Design the outer half of a toy robot's right thigh, 200,000 a year. It meets the inner half on the leg's middle plane. On the hip axis a steel shaft comes through that plane: its 4.5 mm tip, 4.7 over the knurl, reaches 6.9 mm in and must be held for good. The knee axis is 52 mm below, where the shin's 7.1 mm journal passes and the shin leaves 9.1 mm of width on this side, under its round cover 18 mm across. A link 4.4 mm wide runs behind, on the middle plane, between points 12 mm behind and 6 mm below hip and knee. Its 7.4 mm eye at the hip turns on a 4 mm shaft that ends 4.5 mm past the middle plane, and the thigh swings 10 degrees each way. The motor's two 0.9 mm wires come in from the inner half, 9 mm in front of the hip axis, and leave in front of the knee. A decorative pad sits outside on two 2 mm pegs, 8 and 26.5 mm below the hip. A push on the foot loads the hip with 207 N and the knee with 170 N, shared with the inner half. No fastener may show outside.

Gripping the shaft decides this half. A 9.2 mm boss holds a blind bore that tapers from 4.6 to 4.47 mm, so the knurl starts easily and bites at the bottom. The bore's floor, 6.9 mm in, stops the shaft and sets its place. About 2.4 mm of ABS surrounds the steel.

ABS suits the press fit, the screws and the glued pad, and injection moulding gives the 1.6 mm shell. Two 5 mm bosses, 19.5 and 34.5 mm below the hip, take screws from the inner side, so the outside stays clean.

At the knee the shell narrows to a tongue 8.8 mm deep, which leaves 0.3 mm to the shin. Its 7.4 mm bore runs in a 10.6 mm hub. Slots in the rim let the link swing behind hip and knee, and a third, at the front of the tongue's lower end, passes the motor's wires. Two 2.1 mm holes take the pad's pegs.

The model, in CadQuery:

```python
"""Right thigh outer."""

import math
import cadquery as cq

WALL = 1.6
CORNER_R, ROOT_R = WALL / 2, WALL / 4  # inside corners between walls; roots of bosses and ribs
SKIN_DRAFT, DRAFT, SHUT_OFF = 1.5, 0.6, 3  # degrees: outer skins; bosses, ribs and bores; edges of windows
GRIP = 0.03
LEAD_IN = 0.3
FAR = 40  # past any skin
PILOT_D, PILOT_L = 1.9, 10.5  # the pilot hole narrows to 1.7
BOSS_D, SOCKET_DEPTH = 5, 1
DOWEL_D = 2
PIVOT_BORE = 7.4
THIGH_L = 52
LEG_X = 29.5
SHAFT_HALF = 36.4
SHAFT_TIP = (4.5, 7.2)
LINK_AT = (12, -6)
LINK_EYE_T = 4.4
THIGH_ROWS = ((-49.5, -19, 19, 16.4, 15.3), (-32, -19, 19, 16, 14.8), (-18.5, -19, 19, 15.7, 13.8), (-12, -19, 19, 11.1, 12.8), (-4, -18.5, 18.5, 11.1, 11.2), (4.5, -15.5, 15.5, 11, 8.5), (10, -9, 9, 6.5, 4.3), (11, -3.5, 3.5, 2.2, 1.6))
THIGH_FULL, THIGH_BEVEL = 0.8, 1.2
KNEE_TONGUE = ((-14.3, -44, 0), (-14.3, -56, 3), (-9, -60, 3), (6.5, -60, 3), (6.5, -44, 0))
KNEE_HALF = 8.8
KNEE_DISC_R = 9
PAD_PEGS = ((0, -8), (0, -26.5))
THIGH_SCREWS = ((0, -19.5, 3), (0, -34.5, 4))
HIP_BOSS_D, KNEE_HUB_D = 9.2, 10.6


def around(r, degrees, centre=(0, 0)):
    return centre[0] + r * math.cos(math.radians(degrees)), centre[1] + r * math.sin(math.radians(degrees))


def tan(degrees):
    return math.tan(math.radians(degrees))


def oblong(x0, x1, y0, y1, r=0):
    return (x0, y0, r), (x1, y0, r), (x1, y1, r), (x0, y1, r)


def steered(rows, steps=24):
    """Points of the smooth curve that the rows steer: it starts and ends on them, and rounds each corner between."""
    joints = [rows[0], *([(p + q) / 2 for p, q in zip(a, b)] for a, b in zip(rows[1:-2], rows[2:-1])), rows[-1]]
    spans = zip(joints, rows[1:-1], joints[1:])
    return [[(1 - t) ** 2 * p + 2 * t * (1 - t) * q + t * t * r for p, q, r in zip(*span)] for span in spans for t in (k / steps for k in range(steps))] + [rows[-1]]


def between(points, keys, at):
    """The point that belongs to the key at, on the straight line between its neighbours."""
    at = min(max(at, keys[0]), keys[-1])
    k = min(sum(key <= at for key in keys), len(keys) - 1)
    return [p + (q - p) * (at - keys[k - 1]) / (keys[k] - keys[k - 1]) for p, q in zip(points[k - 1], points[k])]


def evenly(profile, steps=24):
    """Rows at even steps along the profile: a loft through uneven sections bulges."""
    run = [0]
    for a, b in zip(profile, profile[1:]):
        run.append(run[-1] + math.dist(a, b))
    return [between(profile, run, run[-1] * k / steps) for k in range(steps + 1)]


def inset_row(profile, y, inset):
    """The row at height y of the skin that lies by inset inside the profile."""
    heights, touched = [row[0] for row in profile], []
    for across, along in (around(inset, angle) for angle in range(-90, 91, 5)):
        _, x0, *others = between(profile, heights, y + along)
        touched.append([size - across for size in (-x0, *others)])
    x0, *others = (min(sizes) for sizes in zip(*touched))
    return y, -x0, *others


def skin(rows, inset=0, ruled=False):
    """One half of a limb as a solid on the seam, lofted along Y through rows (y, x0, x1, depth to -Z, depth to +Z).
    ruled: creased at each row."""
    profile = rows if ruled else steered(rows)
    low, high = rows[0][0], rows[-1][0]
    lean, sections = tan(SKIN_DRAFT), []
    for station in rows if ruled else evenly(profile):
        way = 1 - 2 * (station[0] - low) / (high - low)  # both ends lean in, for draft
        y, x0, x1, _, depth = inset_row(profile, station[0] + way * inset, inset) if inset else station
        rise = THIGH_FULL * depth
        points = [cq.Vector(x0, y, 0), cq.Vector((x0 + x1) / 2, y + way * lean * depth, depth), cq.Vector(x1, y, 0)]
        tangents = [
            cq.Vector(lean * rise, way * lean * rise, rise) * 6,
            cq.Vector(THIGH_FULL * (x1 - x0), 0, 0) * 3,
            cq.Vector(lean * rise, -way * lean * rise, -rise) * 6,
        ]
        sections.append(cq.Edge.makeSpline(points, tangents=tangents, parameters=[0, 0.5, 1], scale=False))
    loft = cq.Solid.makeLoft([cq.Wire.assembleEdges([section]) for section in sections], ruled)
    sheet = [face for face in loft.Faces() if face.geomType() != "PLANE"]
    outer = (sections[0], sections[-1])
    chords = [cq.Edge.makeLine(end.startPoint(), end.endPoint()) for end in outer]
    ends = [cq.Face.makeFromWires(cq.Wire.assembleEdges([end, chord])) for end, chord in zip(outer, chords)]
    rims = [edge for face in sheet for edge in face.Edges() if abs(edge.positionAt(0.5).z) < 1e-4]
    seam = cq.Face.makeFromWires(cq.Wire.assembleEdges([*rims, *chords]))
    return cq.Solid.makeSolid(cq.Shell.makeShell([*sheet, *ends, seam]))


def contour(corners, z=0, grow=0):
    """A wire at height z through corners (x, y, radius), moved outward by grow."""
    points = [cq.Vector(x, y, z) for x, y, _ in corners]
    hand = math.copysign(1, sum(a.cross(b).z for a, b in zip(points, points[1:] + points[:1])))
    runs = []
    for before, point, after, (_, _, r) in zip(points[-1:] + points, points, points[1:] + points[:1], corners):
        a, b = (point - before).normalized(), (after - point).normalized()
        point = point + cq.Vector(a.y + b.y, -a.x - b.x, 0) * (hand * grow / (1 + a.dot(b)))
        r = r and max(r + grow * math.copysign(1, hand * a.cross(b).z), 0.2)
        half = a.getAngle(b) / 2
        if r:
            reach = r * math.tan(half)
            runs.append((point - a * reach, point + (b - a).normalized() * (r * (1 / math.cos(half) - 1)), point + b * reach))
        else:
            runs.append((point,))
    edges = []
    for run, following in zip(runs, runs[1:] + runs[:1]):
        if len(run) > 1:
            edges.append(cq.Edge.makeThreePointArc(*run))
        edges.append(cq.Edge.makeLine(run[-1], following[0]))
    return cq.Wire.assembleEdges(edges)


def drafted(corners, z0, z1, grow=0, draft=DRAFT):
    """An outline drawn from z0 to z1; it narrows by the draft on the way, or widens if that is negative."""
    return cq.Solid.makeLoft([contour(corners, z0, grow), contour(corners, z1, grow - abs(z1 - z0) * tan(draft))], True)


def post(at, d, z0, z1, draft=DRAFT):
    """A round boss or hole that is d across at z0 and widens by the draft toward z1."""
    plane, length = cq.Plane((at[0], at[1], z0), (0.6, 0.8, 0), (0, 0, z1 - z0)), abs(z1 - z0)
    if draft:
        body = cq.Solid.makeCone(d / 2, d / 2 + length * tan(draft), length)
    else:
        body = cq.Solid.makeCylinder(d / 2, length)
    return body.moved(cq.Location(plane))


def lead_in(at, d, mouth, inward):
    """The chamfer at the mouth of a hole that is d across and runs from there along Z by the sign of inward."""
    return post(at, d - 0.2, mouth + inward * (LEAD_IN + 0.1), mouth - inward * 0.02, 45)


def creases(body, on=None):
    """A body's sharp convex edges away from the seam; with on, only those where that solid meets it."""
    solid, sharp = body.solids().val(), []
    for edge in solid.Edges():
        middle = edge.positionAt(0.5)
        if abs(middle.z) <= 0.01:
            continue
        if on is not None and on.distance(cq.Vertex.makeVertex(*middle.toTuple())) >= 0.01:
            continue
        faces = edge.ancestors(solid, "Face").Faces()
        a, b = faces[0].normalAt(middle), faces[-1].normalAt(middle)
        # beside a convex edge, a step out of one face and into the other ends in the open
        if a.cross(b).Length > 0.25 and not solid.isInside(middle + (a - b) * 0.05):
            sharp.append(edge)
    return sharp


def rounded(form, rooted=()):
    """A hollow with its corners rounded, less bosses and ribs that each have a fillet at the root."""
    hollow = form.newObject(creases(form)).fillet(CORNER_R)
    for feature in rooted:
        hollow = hollow.cut(feature)
        hollow = hollow.newObject(creases(hollow, on=feature)).fillet(ROOT_R)
    return hollow


def screw_bosses(screws):
    return [post(s, BOSS_D, s[2] - SOCKET_DEPTH, FAR) for s in screws]


def pilot_hole(at, mouth, end):
    return post(at, PILOT_D, mouth, end, -DRAFT)


def screw_holes(screws):
    return [pilot_hole(s, s[2] - SOCKET_DEPTH, s[2] - SOCKET_DEPTH + PILOT_L) for s in screws]


def thigh_form(inset=0):
    form = cq.Workplane(obj=skin(THIGH_ROWS, inset))
    if not inset:
        y, x0, *sizes = THIGH_ROWS[0]
        bevel = tuple((y + THIGH_BEVEL + rise, x0 - out, *(size + out for size in sizes)) for rise, out in ((-2, -2), (3, 3), (70, 3)))
        form = form.intersect(cq.Workplane(obj=skin(bevel, ruled=True)))
    return (
        form
        .cut(post((0, -THIGH_L), 2 * (KNEE_DISC_R + 0.6 + inset), KNEE_HALF - inset, FAR))
        .union(drafted(KNEE_TONGUE, 0, KNEE_HALF - inset, -inset, 1))
    )


def thigh_openings():
    """Ways for the link, its shaft and the motor's wires."""
    slot, (x, y) = LINK_EYE_T / 2 + 0.4, LINK_AT
    behind_hip = drafted(oblong(x - 4.7, 21, y - 5.5, y + 5.2, 1.9), 0, slot, draft=SHUT_OFF)
    return [behind_hip, drafted(oblong(x - 4.4, 21, -THIGH_L, 10 - THIGH_L), 0, slot), drafted(oblong(-11.5, -6.5, -THIGH_L - 10, -THIGH_L - 4), 0, slot)]


knee = (0, -THIGH_L)
hollow = rounded(thigh_form(WALL), [*screw_bosses(THIGH_SCREWS), post((0, 0), HIP_BOSS_D, 0, FAR)])
for opening in thigh_openings():
    hollow = hollow.union(opening)
hollow = hollow.cut(post(knee, KNEE_HUB_D, 0, FAR))

thigh = thigh_form().cut(hollow)
holes = [
    *(post(at, DOWEL_D + 0.1, 5, FAR, 0) for at in PAD_PEGS),
    *screw_holes(THIGH_SCREWS),
    post(knee, PIVOT_BORE, 0, FAR),
    lead_in(knee, PIVOT_BORE + 0.2, KNEE_HALF, -1),
    # grips the hip shaft's knurl
    post((0, 0), SHAFT_TIP[0] - GRIP, 0, SHAFT_HALF - LEG_X, 0),
    post((0, 0), SHAFT_TIP[0] - 0.05, 5.5, 0, 0.8),
    lead_in((0, 0), SHAFT_TIP[0] + 0.1, 0, 1),
]
for hole in holes:
    thigh = thigh.cut(hole)

result = thigh.mirror("XY")
```
